A servo moves each limb of a flying delta robot through a link. The part wanted joins the servo's horn to that link.

Datum: servo axis, in the horn's face, z away from the servo.

1. Horn: 22 mm across, with an 8 mm pilot standing 2 mm proud and eight M2 threads, evenly spaced on a 16 mm circle.
2. Link pin: parallel to the servo's axis, 39 mm from it.
3. The link's bearing, 3 x 8 x 4 mm, lies on the servo's side, with its near face at z = -1. An M3 screw comes through it from that side. Only the inner ring, 4.8 mm across, may be touched; the shield is sunk 0.3 mm out to 6.6 mm.
4. Torque: 2.5 N m at stall, both ways.
5. No play at the horn, since the servo's encoder measures the limb's position.
6. Indoors. Nine a year.

At stall the link pushes with at least 2.5 N m / 39 mm = 64 N. The part is a flat 4 mm lever, milled from aluminium 6061-T6 and painted white. The side toward the servo, the bore, the thread and the seats of the M2 screws' heads are masked and stay bare: a coat of 0.03 mm would close the bore to 7.96 mm, too tight for the pilot, and paint under the screws would creep until the disc slips on the horn.

A 22 mm disc covers the horn and runs into a 13 mm wide arm through 8 mm fillets. At the disc's edge, 28 mm from the pin, 64 N bends the 4 x 13 mm section with 16 MPa. That leaves ample room for the harder push when the link stands at a flat angle to the arm.

The 8.02 mm bore centres on the pilot with 0.02 mm of play and has a chamfer to lead it on. Four M2 screws clamp the disc to the horn, so friction carries the torque.

At the pin, a boss 5.5 mm across stands 1 mm toward the servo. It meets the bearing's inner ring and stays within the sunk shield, so the outer ring turns free. The M3 thread runs through boss and arm, 5 mm in all. Boss, bore and thread are cut in one set-up, which holds the 39 mm.

The part in CadQuery (millimetres):

```python
"""Crank."""

import cadquery as cq

CLEAR = {2: 2.2, 2.5: 2.7, 3: 3.4, 4: 4.5}
LEAD_IN = 0.3  # chamfer at the bore's mouth, on the horn's side
HORN_D = 22
HORN_PCD = 16
HORN_PILOT = 8
PILOT_PLAY = 0.02
CRANK_L = 39
LINK_T = 4
CRANK_W = 13
LINK_BLEND = 8
LINK_BOSS = (5.5, 1)  # diameter and height of the boss at the link pin: it bears on the bearing's inner ring only


def make_crank():
    arm = (
        cq.Workplane("XY")
        .center(CRANK_L / 2, 0)
        .slot2D(CRANK_L + CRANK_W, CRANK_W)
        .extrude(LINK_T)
    )
    boss = (
        cq.Workplane("XY")
        .center(CRANK_L, 0)
        .circle(LINK_BOSS[0] / 2)
        .extrude(-LINK_BOSS[1])
    )
    crank = (
        cq.Workplane("XY")
        .circle(HORN_D / 2)
        .extrude(LINK_T)
        .union(arm)
        .edges("|Z")
        .edges(cq.selectors.BoxSelector((0, -HORN_D / 2, 0), (HORN_D / 2, HORN_D / 2, LINK_T)))
        .fillet(LINK_BLEND)
    )
    crank = (
        crank.faces(">Z")
        .workplane(origin=(0, 0, LINK_T))
        .hole(HORN_PILOT + PILOT_PLAY)
        .faces("<Z")
        .edges(cq.selectors.RadiusNthSelector(0))
        .chamfer(LEAD_IN)
    )
    crank = (
        crank.faces(">Z")
        .workplane(origin=(0, 0, LINK_T))
        .polarArray(HORN_PCD / 2, 45, 360, 4)
        .hole(CLEAR[2])
    )
    return (
        crank.union(boss)
        .faces("<Z")
        .workplane(centerOption="CenterOfMass")
        .hole(3)
    )


result = make_crank()
```
